The moving jaw of a robot's coupler presses a cart's steel rail against a fixed hook with 1,500 N, 1,800 N at peak. Design its crossbar; 150 a year. The datum is the actuator's axis. The actuator's 20 mm rod end has flats 16 mm apart and a vertical 8 mm pin with a 12 mm head and 36.2 mm of grip between head and clip. Two 16 mm guide rods, 16.035 mm at their ends, are held at ±66 mm and must stay square under 125 N m of steering moment. Rubber pads, 28 wide and 36 high, meet the rail at ±74 mm. M8 × 1 sensors look at it from ±33 mm, 6 mm below the axis. On top, M6 screws at ±18 mm hold a keeper whose underside is 38 mm above the axis, over a 1.5 mm guard. The drawbar's surface is 24 mm below.

I make the bar 20 mm thick in 6061-T6, laser cut and then reamed. The thickness gives each pressed rod a 20 mm long seat, and the bores come out 0.035 mm tighter than the rods.

It is 176 mm wide, so both pads lie fully on it, nearly in line with the rods. The rods slide lengthwise and take no thrust, so the pads' push crosses the bar to the actuator. The steering moment bends the rods in their pressed seats, with about 63 N m each. Its underside clears the drawbar by 6 mm, and its top is at 36.5 mm, which leaves 1.5 mm for the guard.

The centre opening copies the rod end's flats with 0.2 mm a side, so the eye lines up with the pin by itself. A 16 mm notch from the top lets the pin's head sit down at 18 mm, under the keeper.

The middle is the weakest section: 900 N at 74 mm is 67 N m, and with the opening and pin hole taken out, the stress is about 55 MPa.

The model, in build123d:

```python
"""Pad bar. x runs left, y up from the actuator's axis. The head of its pin lies in the notch, under the keeper."""

from build123d import *

TAB_PLAY = 0.2
CLEVIS_W = 36
CLEVIS_PIN_Z = 24
CLEVIS_PIN = (8, 12, 36.2, 7, 1)
ROD_FLATS = (16, 12)  # across the flats at an actuator's eye, and how far they run behind its pin
PAD_BAR_L = 176
PAD_BAR_T = 20
PIN_NOTCH = 16
SENSOR_X = 33
SENSOR_DROP = 6
KEEPER_H = 62
KEEPER_SCREW_X = 18
KEEPER_THREAD = 14
CLAMP_ROD_X = 66
CLAMP_BUSH = (16, 18, 15)
ROD_END_HOLE = 20.5
SHROUD_T = 1.5
PITCH = {3: 0.5, 4: 0.7, 5: 0.8, 6: 1, 8: 1.25, 10: 1.5}
AFT = (0, 1, 0)
HANGING = (Align.CENTER, Align.CENTER, Align.MAX)
SIDES = (1, -1)


def both(points):
    """The points and their mirror images across the centre plane."""
    return [(side * x, y) for side in SIDES for x, y in points]


def holes(points, d):
    """Round holes in the sketch that is being drawn."""
    with Locations(*points):
        Circle(d / 2, mode=Mode.SUBTRACT)


def tapped(places, d, depth):
    """Blind threads down the places' -z, drilled three pitches deeper."""
    with Locations(*places):
        Cylinder(d / 2, depth, align=HANGING, mode=Mode.SUBTRACT)
        Cylinder((d - PITCH[d]) / 2, depth + 3 * PITCH[d], align=HANGING, mode=Mode.SUBTRACT)


def seat(point, way, across=None):
    """A place with its z along way."""
    return (Plane(point, across, way) if across else Plane(origin=point, z_dir=way)).location


PAD_BAR_TOP = KEEPER_H - SHROUD_T - CLEVIS_PIN_Z
KEEPER_SCREWS = both([(KEEPER_SCREW_X, 0)])


def rod_end_opening():
    """It clocks an actuator's rod by its flats, so that the eye lies in line with the pin."""
    with BuildSketch() as opening:
        Circle(ROD_END_HOLE / 2)
        Rectangle(ROD_END_HOLE + 1, ROD_FLATS[0] + 2 * TAB_PLAY, mode=Mode.INTERSECT)
    return opening.sketch


with BuildPart() as bar:
    with BuildSketch():
        with Locations((0, PAD_BAR_TOP)):
            RectangleRounded(PAD_BAR_L, PAD_BAR_TOP + CLEVIS_W / 2, 4, align=(Align.CENTER, Align.MAX))
        with Locations((0, CLEVIS_W / 2)):
            RectangleRounded(PIN_NOTCH, KEEPER_H, 1.5, align=(Align.CENTER, Align.MIN), mode=Mode.SUBTRACT)
        add(rod_end_opening(), mode=Mode.SUBTRACT)
        holes(both([(CLAMP_ROD_X, 0)]), CLAMP_BUSH[0])
        holes(both([(SENSOR_X, -SENSOR_DROP)]), 8)
    extrude(amount=PAD_BAR_T)
    with Locations(seat((0, 0, PAD_BAR_T / 2), AFT)):
        Hole(CLEVIS_PIN[0] / 2)
    tapped([seat((x, PAD_BAR_TOP, PAD_BAR_T / 2), AFT) for x, _ in KEEPER_SCREWS], 6, KEEPER_THREAD)

result = bar.part
```
